The front end of a 500 W servo motor: it centres the motor on its gearbox and locates the rotor. z runs rearward from the flange face.

- Gearbox side: bore 40, at least 2.5 deep; four M5 screws on a 63 mm circle, on the diagonals of the face, put in from behind; face 58 mm square.
- Bearing 12 x 28 x 8, at z = 3 to 11, which fixes the rotor both ways and is fitted from the front.
- Motor body at z = 9: bore 48, 6 deep, to be sealed.
- Four M3 tie screws, heads 5.5, put in from the front at x = ±13.3, y = ±23.8. Heads must lie below the flange face.
- 2.5 mm dowel in the body at x = -23.7, y = -13.6.
- The rotor's shaft behind the bearing is 16 mm.
- Torque reaction 4.09 N m; motor about 2 kg, overhung.
- 3,000 a year, at low cost.

Pockets on both sides and a thin flange make this slow to mill, and 3,000 a year pay for a die. It is cast in A380, then turned on both sides where it centres something.

The flange is 57 mm square and 9 mm thick, cored 5.5 mm deep from the front, so 3.5 mm remains there and thick metal is avoided. Outer walls have 1.5 degrees of draft, the ring-shaped pockets 3.

The bearing presses into a 27.99 mm seat in a boss of 34 mm. A shoulder with a 22 mm hole stops it behind, and a circlip groove holds it in front; the hole clears the shaft by 3 mm. A 5 mm spigot with an O-ring groove centres the motor body, and a 2.5 mm pilot centres the gearbox.

The tie screws' heads sit 6 mm deep, on 3 mm of metal. Paint is kept off the fits.

The part in build123d (millimetres):

```python
"""Front shield."""

from math import cos, dist, radians, sin, tan
from build123d import *

SLIP = 0.03
K5 = 0.01
SNUG = 0.01  # play of the pilot in the gearbox's bore
LEAD, EDGE = 0.5, 0.3  # lead-in chamfer, broken edge
CLEAR = {2: 2.2, 2.5: 2.9, 3: 3.4, 4: 4.5}
DOWEL_PLAY = 0.1
CORD_DEPTH = 0.8
CORD_GROOVE = 1.4
DRIVE_BEARING = (12, 28, 8)
DRIVE_BORE_CLIP = (29.4, 1.2, -2.9, -4.8)
CLIP_PLAY = 0.1
ADAPTER_CORNER = 74
MOTOR_CIRCLE = 63
MOTOR_HOLE = 5.8
MOTOR_PILOT = 40
MOTOR_PILOT_L = 2.5
SHIELD_SIDE, SHIELD_T, SHIELD_ROUND = 57, 9, 3
OUTER_DRAFT = 1.5
INNER_DRAFT = 3
CAST_R = 0.8
STATOR_D, SHIELD_SPIGOT, SPIGOT_BORE, BEARING_BOSS = 48, 5, 43, 34
DRIVE_BEARING_Z, DRIVE_HOLE, PILOT_BORE = 3, 22, 35
RECESS_IN, RECESS_OUT, RECESS_DEPTH = 41, 50.5, 5.5  # cores out the flange
TIE = 3
TIE_X = 13.3
TIE_Y = 23.8
TIE_SEAT = 6
TIE_SPOT = 6
MOTOR_DOWEL, MOTOR_DOWEL_D = (-23.7, -13.6), 2.5  # clocks the shield to the motor body
MOTOR_DOWEL_HOLE = MOTOR_DOWEL_D + DOWEL_PLAY
SHIELD_END = SHIELD_T + SHIELD_SPIGOT
FRONT_SPIGOT = [(STATOR_D - SLIP, SHIELD_T), (STATOR_D - SLIP, SHIELD_END, LEAD)]
FRONT_PILOT = [(MOTOR_PILOT - SNUG, -MOTOR_PILOT_L, EDGE), (MOTOR_PILOT - SNUG, 0)]
FRONT_INSIDE = [(PILOT_BORE, -MOTOR_PILOT_L), (PILOT_BORE, 0), (DRIVE_BEARING[1] - K5, 0, EDGE), (DRIVE_BEARING[1] - K5, DRIVE_BEARING_Z + DRIVE_BEARING[2]),
                (DRIVE_HOLE, DRIVE_BEARING_Z + DRIVE_BEARING[2]), (DRIVE_HOLE, SHIELD_END)]
FRONT_CLIP_GROOVE = (DRIVE_BORE_CLIP[0], DRIVE_BEARING_Z - DRIVE_BORE_CLIP[1] - CLIP_PLAY, DRIVE_BORE_CLIP[1] + CLIP_PLAY)
CORD_BOTTOM = STATOR_D - 2 * CORD_DEPTH
FRONT_GROOVE = (CORD_BOTTOM, SHIELD_T + 1.6, CORD_GROOVE)


def polar(radius, angle):
    return radius * cos(radians(angle)), radius * sin(radians(angle))


def circle_of(radius, count, start=0):
    return [polar(radius, start + 360 * k / count) for k in range(count)]


def square_of(x, y):
    return [(x, y), (-x, y), (-x, -y), (x, -y)]


def on_face(z, points):
    return Locations(*[(x, y, z) for x, y in points])


def corners(profile):
    """The (radius, z) points of a closed turned profile, with its chamfers drawn out."""
    plain, points = [(p[0] / 2, p[1]) for p in profile], []
    for k, (r, z) in enumerate(plain):
        if len(profile[k]) == 2:
            points.append((r, z))
            continue
        for other in plain[k - 1], plain[(k + 1) % len(plain)]:
            share = profile[k][2] / dist(other, (r, z))
            points.append((r + (other[0] - r) * share, z + (other[1] - z) * share))
    return points


def section(outside, inside=None):
    """Half of a turned piece's section, from its outer and inner profiles, both listed from front to rear."""
    inside = inside or [(0, outside[0][1]), (0, outside[-1][1])]
    return Plane.XZ * Face(Wire.make_polygon(corners(outside + inside[::-1])))


def open_profile(profile, way):
    """The (radius, z) points of an outer (way = -1) or inner (way = 1) profile, with the chamfers at its ends."""
    return corners([(profile[0][0] + 4 * way, profile[0][1]), *profile, (profile[-1][0] + 4 * way, profile[-1][1])])[1:-1]


def bore(inside):
    """Half of the section of the room that an inner profile leaves."""
    points = open_profile(inside, 1)
    return Plane.XZ * Face(Wire.make_polygon([(0, points[0][1]), *points, (0, points[-1][1])]))


def groove(bottom, z, width, depth=1):
    """The section of a groove: outward from its bottom, or inward with a negative depth."""
    return section([(bottom + 2 * depth, z), (bottom + 2 * depth, z + width)], [(bottom, z), (bottom, z + width)])


FROM_FRONT = (180, 0, 0)  # turns a hole to enter a face that looks forward


def square_outline(side, corner, radius=0):
    """A square whose corners are turned off."""
    with BuildSketch(mode=Mode.PRIVATE) as outline:
        Rectangle(side, side)
        Circle(corner / 2, mode=Mode.INTERSECT)
        if radius:
            fillet(outline.vertices(), radius)
    return outline.sketch


def rim(part, z):
    """The outer edges of the widest flat face at a height."""
    return max((f for f in part.faces().filter_by(Plane.XY) if abs(f.center().Z - z) < 0.001), key=lambda f: f.bounding_box().size.X).outer_wire().edges()


MOTOR_SCREWS = circle_of(MOTOR_CIRCLE / 2, 4, 45)
TIE_SCREWS = square_of(TIE_X, TIE_Y)


def slope(height, draft):
    return height * tan(radians(draft))


def drafted(outline, start, end, angle, radius=0):
    """An outline drawn from one height to another, its walls leaning in by the draft (out, if that is negative), and its end rounded."""
    with BuildPart(mode=Mode.PRIVATE) as prism:
        extrude(Plane.XY.offset(start) * outline, end - start, dir=(0, 0, 1))
        draft(prism.faces().filter_by(Plane.XY, reverse=True), Plane((0, 0, start), z_dir=(0, 0, end - start)), angle)
        if radius:
            fillet(rim(prism, end), radius)
    return prism.part


def trough(inside, outside, mouth, floor):
    """The section of a cored ring, drafted from its mouth to its floor."""
    lean = 2 * slope(abs(floor - mouth), INNER_DRAFT)
    return section([(outside, mouth), (outside - lean, floor, CAST_R)], [(inside, mouth), (inside + lean, floor, CAST_R)])


with BuildPart() as shield:
    add(drafted(square_outline(SHIELD_SIDE, ADAPTER_CORNER, SHIELD_ROUND), 0, SHIELD_T, OUTER_DRAFT))
    revolve(section(FRONT_PILOT), Axis.Z)
    revolve(section(FRONT_SPIGOT), Axis.Z)
    revolve(trough(RECESS_IN, RECESS_OUT, 0, RECESS_DEPTH), Axis.Z, mode=Mode.SUBTRACT)
    revolve(trough(BEARING_BOSS, SPIGOT_BORE, SHIELD_END, SHIELD_T), Axis.Z, mode=Mode.SUBTRACT)
    revolve(bore(FRONT_INSIDE), Axis.Z, mode=Mode.SUBTRACT)
    revolve(groove(*FRONT_CLIP_GROOVE, -2), Axis.Z, mode=Mode.SUBTRACT)
    revolve(groove(*FRONT_GROOVE), Axis.Z, mode=Mode.SUBTRACT)
    with on_face(0, MOTOR_SCREWS):
        Hole(MOTOR_HOLE / 2)
    with on_face(0, TIE_SCREWS), Locations(Rotation(FROM_FRONT)):
        CounterBoreHole(CLEAR[TIE] / 2, TIE_SPOT / 2, TIE_SEAT)
    with on_face(SHIELD_T, [MOTOR_DOWEL]):
        Hole(MOTOR_DOWEL_HOLE / 2)

result = shield.part
```
